Under the parked heads of a food printer, one part must hold everything that caps, wipes and drains them. Zero is the tray's floor midway between the heads; x runs right, y back, z up. The tray has M3 threads at (-24, -45), (-24, 5) and (30, -48). A cap sled, 38 wide, rides on four 3 mm pins at y -27 and 21, z 8.5, and presses down with 4 N. Its return spring, 7.5 across, pushes back from y -56 at x 2, z 11. Its vent nozzle (x 13, z 16) ends at y -42 when parked and must sink 0.9 into a foam pad 8 square and 5 thick. Rubber wipers, 13 x 15 x 1.5, stand at (-9, 0) and (9, 34), reaching 0.8 above the nozzles at z 23.5. A 95 g pump has its axis along y at x 52, z 24.5, its flange at y -6: motor 27.7 across, two screws 48 apart at 45°. Ink splashes; 100 a year.

The caps, wipers and vent only work if they stand right relative to each other, so I put all their seats on one floor, 101 x 94 x 3 mm. Such a shape, at 100 a year, is a print: PETG, floor down, with supports.

Four lugs, 5 mm thick, hold the sled's pins and leave the sled 0.4 mm a side. Printed holes are too rough for grooved pins, so these are drilled afterwards.

The spring sits in a pocket 8.5 across and 2 deep. The vent pad is glued to a wall whose face lies at y -46.1, which gives the 0.9 mm of squeeze. Each wiper stands in a slot 1.6 wide and 6 deep, with its floor at z 9.3, so its tip reaches 24.3.

The pump hangs on a wall 7 mm thick and 46 high. Its motor passes through a 28.7 mm hole, and two tapping screws hold the flange.

CAD program (build123d, mm):

```python
"""Service frame. Carries the sled's four pins, its spring and vent pad, the two wipers and the pump."""

import math
from collections import namedtuple
from build123d import *

CLEAR = {2.2: 2.5, 2.5: 2.9, 2.9: 3.2, 3: 3.4, 4: 4.5, 5: 5.5}  # clearance holes
PILOT = {2.2: 1.85, 2.9: 2.4, 4.2: 3.4}  # pilot holes for tapping screws
DC_D = 27.7
PIN_D = 3
POCKET_PITCH = 34
STAGGER = 18
SLED_W = 38
SLED_Y = (-40, 24.7)
SLED_PIN_Y = (-27, 21)
SLED_PIN_Z = 8.5
CAP_H = 5
GALLERY_Z = 16
AIR_X = 13
AIR_NOZZLE = (3, 2)
AIR_PAD = 8
AIR_SQUEEZE = 0.9
FRAME_X, FRAME_Y, FRAME_FLOOR, FRAME_LUG, SLED_PLAY = (-28, 73), (-58, 36), 3, (5, 10, 13), 0.4
FRAME_SCREWS = [(-24, -45), (-24, 5), (30, -48)]
RETURN_D = 7.5
RETURN_SEAT = 2
RETURN_X = 2
RETURN_Z = 11
WIPER, WIPER_BEHIND, WIPER_Z, WIPER_SEAT, WIPER_POST = (13, 15, 1.5), 17, 9.3, 6, 4
PUMP_X, PUMP_Y, PUMP_Z, PUMP_TILT, PUMP_WALL = 52, -6, 24.5, 45, (42, 7, 46)
PUMP_HOLES = 48
ADD, CUT = Mode.ADD, Mode.SUBTRACT
X, Y, Z = Vector(1, 0, 0), Vector(0, 1, 0), Vector(0, 0, 1)
Bore = namedtuple("Bore", "at way d depth tap sink ream", defaults=(False, 0, False))


def about(middle, size):
    return middle - size / 2, middle + size / 2


def block(x, y, z, mode=ADD):
    """A box between the limits x, y and z."""
    with Locations((sum(x) / 2, sum(y) / 2, sum(z) / 2)):
        Box(abs(x[1] - x[0]), abs(y[1] - y[0]), abs(z[1] - z[0]), mode=mode)


def peg(at, way, d, length, mode=ADD):
    """A cylinder from a point along a direction."""
    with Locations(Plane(at, z_dir=way)):
        Cylinder(d / 2, length, align=(Align.CENTER, Align.CENTER, Align.MIN), mode=mode)


def bore(holes):
    """Plain, tapped, reamed and countersunk holes."""
    for hole in holes:
        peg(hole.at, hole.way, hole.d, hole.depth, CUT)
        if hole.sink:
            with Locations(Plane(hole.at, z_dir=hole.way)):
                Cone(hole.sink / 2, hole.d / 2, (hole.sink - hole.d) / 2, align=(Align.CENTER, Align.CENTER, Align.MIN), mode=CUT)


def prism(plane, corners, length, mode=ADD):
    """A polygon on a plane, extruded along the plane's normal."""
    with BuildSketch(plane) as outline:
        Polygon(*corners, align=None)
    extrude(outline.sketch, length, dir=plane.z_dir, mode=mode)


POCKETS, LANES = about(0, POCKET_PITCH), about(0, STAGGER)
RETURN_Y = (FRAME_Y[0] + 4 - RETURN_SEAT, SLED_Y[0] + RETURN_SEAT)
CAPS = list(zip(LANES, POCKETS))
WIPERS = [(x, y + WIPER_BEHIND) for x, y in CAPS]
AIR_PAD_Y = SLED_Y[0] - AIR_NOZZLE[1] + AIR_SQUEEZE - CAP_H
FLANGE_WAY = Vector(math.cos(math.radians(PUMP_TILT)), 0, math.sin(math.radians(PUMP_TILT)))
SLED_PIN_HOLES = [Bore((side * (SLED_W / 2 + SLED_PLAY + FRAME_LUG[0]), y, SLED_PIN_Z), -side * X, PIN_D, FRAME_LUG[0]) for side in (-1, 1) for y in SLED_PIN_Y]

front, pump = FRAME_Y[0], Vector(PUMP_X, PUMP_Y, PUMP_Z)
(left, right), wall_t, wall_h = about(PUMP_X, PUMP_WALL[0]), *PUMP_WALL[1:]
with BuildPart() as frame:
    block(FRAME_X, FRAME_Y, (0, FRAME_FLOOR))
    for hole in SLED_PIN_HOLES:
        x, y, _ = hole.at
        block((x, x + hole.way.X * FRAME_LUG[0]), about(y, FRAME_LUG[1]), (0, FRAME_LUG[2]))
    block(about(RETURN_X, RETURN_D + 6), (front, RETURN_Y[0] + RETURN_SEAT), (0, RETURN_Z + 6))
    peg((RETURN_X, RETURN_Y[0], RETURN_Z), Y, RETURN_D + 1, RETURN_SEAT, CUT)
    block(about(AIR_X, AIR_PAD + 2), (AIR_PAD_Y - 5, AIR_PAD_Y), (0, GALLERY_Z + AIR_PAD / 2 + 1))
    for x, y in WIPERS:
        block(about(x, WIPER[0]), about(y, WIPER_POST), (0, WIPER_Z + WIPER_SEAT))
        block(about(x, WIPER[0]), about(y, WIPER[2] + 0.1), (WIPER_Z, WIPER_Z + WIPER_SEAT), CUT)
    prism(Plane.XZ.offset(-PUMP_Y - wall_t), [(left, 0), (right, 0), (right, wall_h), (left + 13, wall_h), (left, wall_h - 13)], wall_t)
    bore([Bore(pump, Y, DC_D + 1, wall_t)] + [Bore(pump + FLANGE_WAY * r, Y, PILOT[2.9], wall_t) for r in about(0, PUMP_HOLES)])
    bore(SLED_PIN_HOLES + [Bore((x, y, 0), Z, CLEAR[3], FRAME_FLOOR) for x, y in FRAME_SCREWS])

result = frame.part
```
